- Visible front of a cooled sample drawer. The sampler itself pulls the drawer open with a steel finger, 8 mm thick, and pushes it shut. 1,500 a year, three per machine.
- Datum: middle of the lower edge of the drawer's mouth, in the plane of the cooler's frame.
- Mouth: 170.6 wide, 48.3 high; the next one starts 60 higher. The case is 195 wide.
- Behind the front sits an insulating plug with M4 threads at x = ±79, 5.3 and 35.3 up.
- The finger meets the front at x = 0, 41.3 up. It comes no nearer to the frame than 4.5, and lets go by sliding off upward.
- To keep the drawer shut with about 5 N, the frame offers a flat steel screw head, 6.7 across, at x = 0, 5.2 below the datum.
- Closing push: up to 45 N. Cool, sometimes damp.

The finger has to pull without a hook, and slide off upward. A magnet does that, so the face has a pocket for one of 10 x 3, at the height where the finger arrives. A second magnet, 6 x 3, sits in the back opposite the frame's screw head and keeps the drawer shut.

The plate is 6 thick. That puts the magnet's face 1.5 within the finger's reach, which ends 4.5 from the frame, and leaves 3 of metal behind each pocket.

It measures 190 x 59.2, so neighbouring fronts stand 0.8 apart. It overlaps the mouth by 9.7 at the sides and 9.3 below, but only 1.6 above. The wide lower strip is what gives the second magnet its place. Four countersunk M4 screws hold the plate to the plug, which also backs it against the closing push.

Aluminium plate is profiled and pocketed from the front, then pocketed from behind. Tumbling breaks the edges before painting.

The model, in build123d:

```python
"""Drawer front. Its origin lies 4.3 above the brief's datum, in the plane of the frame; y points into the cooler and z up."""

from dataclasses import dataclass, replace
from build123d import *

RIGHT = (1, 0, 0)
BACK = (0, 1, 0)
FRONT = (0, -1, 0)
UP = (0, 0, 1)
CUT = Mode.SUBTRACT
CLEARANCE = {2: 2.4, 2.5: 2.9, 3: 3.4, 4: 4.5, 5: 5.5, 6: 6.6}
COUNTERBORE = {2: 4.2, 2.5: 5, 3: 6, 4: 8, 5: 10}
CAP, SUNK, BUTTON, THUMB, HIGH_THUMB, LOW = "ISO4762", "ISO10642", "ISO7380", "knurled thumb screw", "knurled thumb screw with high head", "low-head rail screw"
HEADS = {CAP: {2: (3.8, 2), 2.5: (4.5, 2.5), 3: (5.5, 3), 4: (7, 4), 5: (8.5, 5)}, SUNK: {3: (6.72, 1.86), 4: (8.96, 2.48), 5: (11.2, 3.1)},
         BUTTON: {3: (5.7, 1.65), 4: (7.6, 2.2)}, THUMB: {4: (13, 4.5)}, HIGH_THUMB: {4: (16, 12)}, LOW: {2: (3, 0.7)}}


@dataclass(frozen=True)
class Fixing:
    """A pattern of screws. The points lie on the tapped face, the shanks point along way, and the heads bear grip before it."""
    standard: str
    d: float
    length: float
    grip: float
    way: tuple
    points: tuple

    def moved(self, place):
        return replace(self, way=way_of(place, self.way), points=[spot(place, p) for p in self.points])


def spot(place, point):
    """Where a point of a frame lies outside it."""
    return tuple(round(v, 4) + 0.0 for v in (place * Pos(*point)).position)


def way_of(place, way=UP):
    """Where a direction of a frame points outside it."""
    return spot(Location((0, 0, 0), place.orientation), way)


def on(point, way, across=None):
    """A place whose z points along way."""
    return Plane(point, x_dir=across or (BACK if abs(way[0]) > 0.9 else RIGHT), z_dir=way).location


def ahead(point, way, distance):
    return tuple(Vector(point) + Vector(way) * distance)


def row(count, pitch, centre=0):
    return [centre + (k - (count - 1) / 2) * pitch for k in range(count)]


def span(half, centre=0):
    return centre - half, centre + half


MAGNET_T = 3
DRAWER_PITCH = 60
FRONT_W = 190
FRONT_T = 6
FRONT_MID = 16
FRONT_FIX = Fixing(SUNK, 4, 16, FRONT_T, BACK, [(x, 0, z) for x in span(79) for z in row(2, DRAWER_PITCH / 2, FRONT_MID)])
PULL_MAGNET = (0, -FRONT_T, 37)
PULL_MAGNET_D = 10
CATCH_MAGNET, CATCH_MAGNET_D = (0, 0, -9.5), 6


def section_plane(axis, at):
    """Sketch coordinates are (y, z) across X, (x, z) across Y and (x, y) across Z."""
    return {"X": Plane.YZ.offset(at), "Y": Plane.XZ.offset(-at), "Z": Plane.XY.offset(at)}[axis]


def prism(sketch, axis, ends, mode=Mode.ADD):
    extrude(section_plane(axis, min(ends)) * sketch, abs(ends[1] - ends[0]), dir={"X": RIGHT, "Y": BACK, "Z": UP}[axis], mode=mode)


def outline(*corners):
    """A polygon; a third number rounds that corner."""
    with BuildSketch(mode=Mode.PRIVATE) as sketch:
        Polygon(*[c[:2] for c in corners], align=None)
        for c in corners:
            if len(c) > 2:
                fillet(sketch.vertices().sort_by_distance((*c[:2], 0))[0], c[2])
    return sketch.sketch


def oblong(a, b, r=0):
    with BuildSketch(mode=Mode.PRIVATE) as sketch:
        with Locations((sum(a) / 2, sum(b) / 2)):
            size = abs(a[1] - a[0]), abs(b[1] - b[0])
            RectangleRounded(*size, r) if r else Rectangle(*size)
    return sketch.sketch


def hole(points, way, d, depth, through=False, ream=False, flat=False, tap=0, tap_depth=0, pitch=0, sink=0, bore=0, bore_depth=0):
    """Holes from the points along way; sink is a countersink's diameter, bore a counterbore's; through, ream, flat and pitch say how they are finished."""
    corners = [(0, 0)]
    if bore:
        mouth = [(sink / 2, 0), (bore / 2, (sink - bore) / 2)] if sink else [(bore / 2, 0)]
        corners += [*mouth, (bore / 2, bore_depth), (d / 2, bore_depth)]
    elif sink:
        corners += [(sink / 2, 0), ((tap or d) / 2, (sink - (tap or d)) / 2)]
    elif tap and tap_depth < depth:
        corners += [(tap / 2, 0), (tap / 2, tap_depth), (d / 2, tap_depth)]
    else:
        corners += [((tap or d) / 2, 0)]
    corners += [(corners[-1][0], depth), (0, depth)]
    cutter = revolve(Plane.XZ * outline(*corners), Axis.Z, mode=Mode.PRIVATE)
    with Locations(*[on(p, way) for p in points]):
        add(cutter, mode=CUT)


def clear(fixing, thick=0, start=0):
    """Clearance holes in the piece that lies from start to start + thick before the tapped face."""
    thick = thick or fixing.grip - start
    buried = round(start + thick - fixing.grip, 3)
    seat = dict(bore=COUNTERBORE[fixing.d], bore_depth=buried) if buried > 0 else dict(sink=HEADS[SUNK][fixing.d][0]) if fixing.standard == SUNK and not buried else {}
    hole([ahead(p, fixing.way, -start - thick) for p in fixing.points], fixing.way, CLEARANCE[fixing.d], thick, True, **seat)


with BuildPart() as front:
    prism(oblong(span(FRONT_W / 2), span(DRAWER_PITCH / 2 - 0.4, FRONT_MID), 2), "Y", (-FRONT_T, 0))
    clear(FRONT_FIX)
    hole([PULL_MAGNET], BACK, PULL_MAGNET_D + 0.1, MAGNET_T, flat=True)
    hole([CATCH_MAGNET], FRONT, CATCH_MAGNET_D + 0.1, MAGNET_T, flat=True)

result = front.part
```
